Spare high-voltage fuses lie level on a wall, each end on an open rest. Design that rest; 3,000 are needed a year.

Datum: the front face of an upright steel bar, 30 wide and 4 thick, standing 7 in front of the wall.

- The rest is fixed to the bar's face for good. Identical rests repeat every 123 up the bar.
- Fuse end caps are 45 in diameter and 33 long. Bodies of 50 to 78 may lie on the rest directly. Thicker ones, up to 88, lie on their caps, with the body just beside the rest and clear of the wall.
- Fuses go in and out by hand over the front, past the rest above, and must roll back to their place after a knock.
- Nothing may reach more than 90 from the datum, where the tongs hang.
- Load: 33 N steady, and 67 N at the outermost point without lasting bend.
- Indoor air, some condensation.

One shape has to centre a 45 cap and also take a 78 body. A strip with two radii does both: a seat of R23 at the bottom for the cap, then shoulders that open into a bowl of R40. The mouth is 78 wide. The seat's axis is 41 from the bar, so an 88 body on its caps clears the wall by 4. A cap must rise 39 to pass the lip, and the lip stays 89 from the rest above, enough for a 78 body.

The 67 N load at the lip acts 79 from the tab: 67 x 79 / 20 mm³ = 265 MPa in a 30 x 2 strip. That rules out S235, so the steel is S355. The 30 width also fits under the 33 cap.

The blank is laser cut and formed over a mandrel on a multi-slide, with a short flat between bends. The 35 tab has two 6.5 holes for plug welds, the lower one ending 4.25 above the crease. The free corners are rounded to R3, and the part is powder coated with the bar.

CAD program (build123d, mm):

```python
"""Cradle, drawn lying on its tab: z = 0 is the bar's front face, +z points away from the wall and +x down the bar."""

from build123d import *

CORNER_R = 3  # free ends of the strip
BAR_W = 30
CRADLE_W, CRADLE_T = BAR_W, 2
TAB_L, CREASE_ANGLE = 35, 12  # the flat tab meets the bowl in a slight crease
BOWL_R, BOWL_ANGLE, LIP_ANGLE, LIP_L = 40, 39, 28, 6
SHOULDER_R, SHOULDER_ANGLE = 5, 23
CRADLE_FLAT = 2.2  # a short flat parts each two bends
SEAT_R = 23  # takes the 45 x 33 end cap of an HV fuse link, IEC 60282-1 type I / DIN 43625
SEAT_ANGLE = 2 * (90 - CREASE_ANGLE - BOWL_ANGLE + SHOULDER_ANGLE)
PLUG_D, PLUG_FIRST, PLUG_PITCH = 6.5, 9.5, 18  # two plug welds hold the tab
SHOULDER = [CRADLE_FLAT, (SHOULDER_R, -SHOULDER_ANGLE), CRADLE_FLAT]
CRADLE_RUNS = [TAB_L, (SHOULDER_R, CREASE_ANGLE), CRADLE_FLAT, (BOWL_R, BOWL_ANGLE), *SHOULDER, (SEAT_R, SEAT_ANGLE),
               *SHOULDER, (BOWL_R, LIP_ANGLE), LIP_L]
PLUG_HOLES = [(PLUG_FIRST + i * PLUG_PITCH, 0) for i in range(2)]


def strip_section(runs, thickness, z=0):
    """The side view of a bent strip whose underside starts at height z and runs toward +x."""
    with BuildSketch(Plane.XZ) as section:
        with BuildLine():
            end, heading = Vector(0, z), Vector(1, 0)
            for run in runs:
                if isinstance(run, tuple):
                    radius, angle = run
                    edge = JernArc(end, heading, radius + thickness * (angle > 0), angle)
                else:
                    edge = Line(end, end + heading * run)
                end, heading = edge @ 1, edge % 1
            offset(amount=thickness, side=Side.LEFT)
        make_face()
    return section.sketch


def end_corners(strip, thickness):
    """The short edges at a strip's free ends."""
    return strip.edges().filter_by(GeomType.LINE).filter_by(lambda edge: abs(edge.length - thickness) < 0.001)


with BuildPart() as cradle:
    extrude(strip_section(CRADLE_RUNS, CRADLE_T), CRADLE_W / 2, both=True)
    fillet(end_corners(cradle, CRADLE_T), CORNER_R)
    with BuildSketch():
        with Locations(PLUG_HOLES):
            Circle(PLUG_D / 2)
    extrude(amount=CRADLE_T, mode=Mode.SUBTRACT)

result = cradle.part
```
